A 2 mm steel wire runs round the four legs of our robot and pulls them together when it folds. At three legs it turns 90° over a sheave held between two equal arms, one above and one below. Please design the arm; we need six a year.

Datum: leg axis, x outward. The head's flat front is at x = 48 and is 100 wide. It has 5.5 holes at y = ±28 for M5 screws from behind, level with the middle of the arm's thickness.

The sheave turns on an M8 screw at x = 135. It is 100 across, and the two arms stand 65 apart. The wire pulls with up to 950 N on either side of the sheave, and the resultant points straight at the leg.

The wire will go slack at times and must not jump off. Spacer tubes 12 across, on M5 screws, are available to prevent that. Indoors, with dust.

The two pulls add up to 950 × √2 = 1,340 N toward the leg, 670 N for each arm. That is pure compression, and it presses the root against the head. At the axle hole, about 39 x 10 of metal sees 2 MPa, so strength does not size this part.

The thickness comes from the root. Two M5 threads run 16 deep into its edge, and 10 mm leaves 2.5 on either side of them. The root is 76 wide to span the screws at ±28.

The arm narrows at the axle and widens again at the tip for two keeper pins. They sit 57 from the axle, 20° either side of the middle. A 12 mm tube there leaves 1 to the sheave's rim, half the wire's thickness.

It is laser-cut from aluminium plate. The axle hole is a close 8.2, and holes and threads are made in a jig.

The model, in build123d:

```python
"""Outrigger arm."""

import math
from build123d import *

NX = (-1, 0, 0)
PZ = (0, 0, 1)
BOTH = (1, -1)
PITCH = {3: 0.5, 4: 0.7, 5: 0.8, 6: 1, 8: 1.25, 10: 1.5, 12: 1.75}
CLEAR = {3: 3.4, 4: 4.5, 5: 5.5, 6: 6.6, 8: 9, 10: 11}
CLOSE = {6: 6.2, 8: 8.2, 10: 10.2}  # holes for screws that serve as axles


def sin(degrees):
    return math.sin(math.radians(degrees))


def cos(degrees):
    return math.cos(math.radians(degrees))


def level(points, z):
    return [(p[0], p[1], z) for p in points]


COLLAR_R = 42
FRONT_T = 6
HEAD_X = COLLAR_R + FRONT_T
ARM_T = 10
ARM_ROOT = 38
ARM_SCREW_Y = 28
GIRDLE_X = 135
KEEPERS = [(GIRDLE_X + 57 * cos(20), s * 57 * sin(20)) for s in BOTH]


def facing(point, normal):
    return Plane(origin=point, z_dir=normal).location


def holes(d, depth, normal, points):
    """Holes into the face that looks along normal."""
    with Locations(*[facing(p, normal) for p in points]):
        Cylinder(d / 2, depth, align=(Align.CENTER, Align.CENTER, Align.MAX), mode=Mode.SUBTRACT)


def tapped(m, depth, normal, points):
    """Blind threads, drilled three pitches deeper."""
    holes(m, depth, normal, points)
    holes(m - PITCH[m], depth + 3 * PITCH[m], normal, points)


def outline(points, radius=0):
    """A polygon; a third number rounds that corner, radius the others."""
    with BuildSketch() as sketch:
        with BuildLine():
            Polyline(*[p[:2] for p in points], close=True)
        make_face()
        for p in points:
            if r := p[2] if len(p) > 2 else radius:
                fillet(sketch.vertices().sort_by_distance((*p[:2], 0))[0], r)
    return sketch.sketch


def mirrored(half):
    """A whole outline from its half on +y."""
    return [*half, *[(p[0], -p[1], *p[2:]) for p in reversed(half) if p[1]]]


def prism(sketch, start, end, plane=Plane.XY, mode=Mode.ADD):
    extrude(plane.offset(start) * sketch, end - start, dir=plane.z_dir, mode=mode)


def arm_root_threads():
    tapped(5, 16, NX, [(HEAD_X, s * ARM_SCREW_Y, ARM_T / 2) for s in BOTH])


with BuildPart() as part:
    prism(outline(mirrored([(HEAD_X, ARM_ROOT), (75, ARM_ROOT, 20), (GIRDLE_X, 22, 60), (200, 34, 10)])), 0, ARM_T)
    holes(CLOSE[8], ARM_T, PZ, [(GIRDLE_X, 0, ARM_T)])
    holes(CLEAR[5], ARM_T, PZ, level(KEEPERS, ARM_T))
    arm_root_threads()

result = part.part
```
